- The driven one of two cranks that open a gripper's fingers in step.
- Datum: its own pivot. The driving crank's pivot is 26 away and carries 20° involute teeth of module 2, 13 to the full circle, cut without finishing. The first of them is centred 52° from that crank's arm, measured toward this crank; the two arms must stand as mirror images when the teeth mesh.
- The finger's pivot is 30 from the datum. Both pivots are fixed bushes 4.46 across, with 2.2 between flange and washer.
- Motion: from straight ahead, square to the line of pivots, to 90° outward.
- Worst load: one finger blocked, with 0.49 N m through the teeth.
- Play at the fingertips should be small.
- 1,500 a year, greased at assembly, indoors.

Teeth and arm are cut as one flat piece from 2 mm 5052-H32. A laser can cut module 2 teeth directly, so no gear cutting is needed. Each flank is set back by 0.1, which with a mate cut likewise gives 0.4 of backlash for the laser's scatter.

The mesh point wanders from 90° to 180° from the arm. Six teeth, from 66° to 204°, cover that with a tooth to spare.

With all torque on one tooth the force is 0.49 / 0.013 = 38 N. At a lever of 4.3 and a root 2.7 wide, that is 38 x 4.3 / (2 x 2.7² / 6) = 67 MPa, well below yield.

The eyes are reamed to 4.5 H7, for 0.04 of play on the bushes, and masked when the crank is anodised. The 2 mm sheet floats by 0.2 between flange and washer.

The part in FreeCAD (millimetres):

```python
"""Idle crank."""

import math
import FreeCAD as App
import Part
from FreeCAD import Vector

SIDES = (1, -1)  # left, right
T = 2
GEAR_MODULE, GEAR_TEETH, BACKLASH, FIRST_TOOTH = 2, 13, 0.4, 52  # coarse enough for the laser
CRANK = 30
EYE_R = 4.2
PIVOT_HOLE = 4.5


def polar(r, degrees):
    return Vector(r * math.cos(math.radians(degrees)), r * math.sin(math.radians(degrees)), 0)


def crank_outline(first_tooth, count):
    """A crank along x, with a sector of involute teeth that begins at that angle."""
    pitch_r = GEAR_MODULE * GEAR_TEETH / 2
    base, root, tip = pitch_r * math.cos(math.radians(20)), pitch_r - 1.25 * GEAR_MODULE, pitch_r + 0.9 * GEAR_MODULE
    involute = lambda r: math.degrees(math.tan(math.acos(base / r)) - math.acos(base / r))
    half = lambda r: 90 / GEAR_TEETH - math.degrees(BACKLASH / 4 / pitch_r) + involute(pitch_r) - involute(r)
    left, right = [[polar(r, s * half(r)) for r in (base, (base + tip) / 2, tip)] for s in SIDES]
    left_foot, right_foot = [polar(root - 1, s * half(base)) for s in SIDES]
    tooth = Part.Face(Part.Wire([
        Part.LineSegment(right_foot, right[0]).toShape(),
        Part.Arc(*right).toShape(),
        Part.LineSegment(right[2], left[2]).toShape(),
        Part.Arc(*reversed(left)).toShape(),
        Part.LineSegment(left[0], left_foot).toShape(),
        Part.LineSegment(left_foot, right_foot).toShape(),
    ]))

    disc = Part.Face(Part.Wire(Part.makeCircle(root)))
    teeth = [
        tooth.rotated(Vector(0, 0, 0), Vector(0, 0, 1), first_tooth + k * 360 / GEAR_TEETH)
        for k in range(count)
    ]
    a, b = Vector(0, -EYE_R, 0), Vector(CRANK, -EYE_R, 0)
    c, d = Vector(CRANK, EYE_R, 0), Vector(0, EYE_R, 0)
    arm = Part.Face(Part.Wire([
        Part.LineSegment(a, b).toShape(),
        Part.Arc(b, Vector(CRANK + EYE_R, 0, 0), c).toShape(),
        Part.LineSegment(c, d).toShape(),
        Part.LineSegment(d, a).toShape(),
    ]))
    return [disc, arm] + teeth


def make_idle_crank():
    faces = crank_outline(FIRST_TOOTH + 180 / GEAR_TEETH, 6)
    solids = [face.extrude(Vector(0, 0, T)) for face in faces]
    crank = solids[0].multiFuse(solids[1:]).removeSplitter()
    for x in (0, CRANK):
        crank = crank.cut(Part.makeCylinder(PIVOT_HOLE / 2, T + 2, Vector(x, 0, -1)))
    return crank


result = make_idle_crank()
Part.show(result)
```
